The upper check spool of an air lock valve needs a seat and a guide, fitted from the front after the parts below. Heights run from the part's foot, which rests on a brass sleeve. The bore around it is 20 mm up to 4.5 mm and 21 mm above that, and a screwed plug closes it at 10 mm. The plug must tighten on its own head, never on this part. The spool is 11.9 mm across and 6.8 mm long, and air passes it along two flats 9.5 mm apart. It seals downward on a flat face 8 mm below the plug, and a 2 mm pin lifts it from beneath. Air at up to 7 bar comes from below and leaves through a 3 mm high window centred at 6.5 mm. A 1.5 mm O-ring must stop it from bypassing the spool, and must not be cut by the window. Annual quantity: 300.

A cup with a hole in its floor is enough. It is turned and bored on the bar from brass C360, faced and cross drilled.

The floor is 2 mm thick, which puts its flat seat 8 mm under the plug. The 4 mm hole leaves an air gap round the 2 mm pin. A 12 mm bore guides the spool.

The cup is 9.8 mm high, so 0.2 mm remains under the plug and the brass is never clamped. It measures 19.95 mm outside. The O-ring groove lies low, at 2.2 mm. On the way in, the ring is about 20.6 mm across and passes the window freely in the 21 mm bore; it is squeezed only in the 20 mm bore below.

At 6.5 mm a neck 4 mm wide and 17.5 mm across gathers air from six 2.5 mm holes, so the cup works at any angle.

CAD program (FreeCAD, mm):

```python
"""Valve seat."""

import FreeCAD as App
import Part
from FreeCAD import Vector

EDGE, FINE_EDGE = 0.5, 0.2                   # chamfer on the top edges; at the foot
FIT = 0.05
GLAND = {1.5: (1.2, 2), 1.78: (1.4, 2.4), 2: (1.6, 2.7), 3: (2.5, 4)}   # O-ring cord: depth and width of its groove
SIX = tuple(range(0, 360, 60))
VALVE_D = 20
CHAMBER_D = 12
CHAMBER_H = 8
SEAT_D = 4
SEAT_T = 2
VALVE_END_PLAY = 0.2                                                 # the plug tightens on its head, and never on the brass
UPPER_SEAT_H = SEAT_T + CHAMBER_H - VALVE_END_PLAY
WAIST_D = 17.5
WAIST_W = 4
CROSS_D = 2.5
UPPER_SEAL, UPPER_PORT = 2.2, 6.5


def section(points):
    corners = [Vector(r, 0, z) for r, z in points]
    return Part.Face(Part.makePolygon(corners + corners[:1]))


def turned(outside, inside):
    """Revolves an outside and a bore, both as (radius, height) from rear to front."""
    return section([*outside, *reversed(inside)]).revolve(Vector(0, 0, 0), Vector(0, 0, 1), 360)


def groove(face_d, root_d, z, width):
    z0, z1 = z - width / 2, z + width / 2
    return turned([(face_d / 2, z0), (face_d / 2, z1)], [(root_d / 2, z0), (root_d / 2, z1)])


def shaft_gland(bore_d, cord, z):
    return bore_d, bore_d - 2 * GLAND[cord][0], z, GLAND[cord][1]


SLEEVE_R, CHAMBER_R = (VALVE_D - FIT) / 2, CHAMBER_D / 2


def cross_holes(heights):
    """Six in a row, so that some meet the spool's flats however it turns."""
    holes = []
    for a in SIX:
        for z in heights:
            hole = Part.makeCylinder(CROSS_D / 2, SLEEVE_R - CHAMBER_R + 1, Vector(SLEEVE_R, 0, z), Vector(-1, 0, 0))
            holes.append(hole.rotated(Vector(0, 0, 0), Vector(0, 0, 1), a))
    return holes


UPPER_OUTSIDE = [(SLEEVE_R - FINE_EDGE, 0), (SLEEVE_R, FINE_EDGE), (SLEEVE_R, UPPER_SEAT_H - EDGE), (SLEEVE_R - EDGE, UPPER_SEAT_H)]
UPPER_INSIDE = [(SEAT_D / 2, 0), (SEAT_D / 2, SEAT_T), (CHAMBER_R, SEAT_T),
                (CHAMBER_R, UPPER_SEAT_H - EDGE), (CHAMBER_R + EDGE, UPPER_SEAT_H)]
UPPER_GROOVES = [shaft_gland(VALVE_D, 1.5, UPPER_SEAL), (VALVE_D, WAIST_D, UPPER_PORT, WAIST_W)]

seat = turned(UPPER_OUTSIDE, UPPER_INSIDE)
for each in UPPER_GROOVES:
    seat = seat.cut(groove(*each))
for hole in cross_holes([UPPER_PORT]):
    seat = seat.cut(hole)

result = seat
Part.show(result)
```
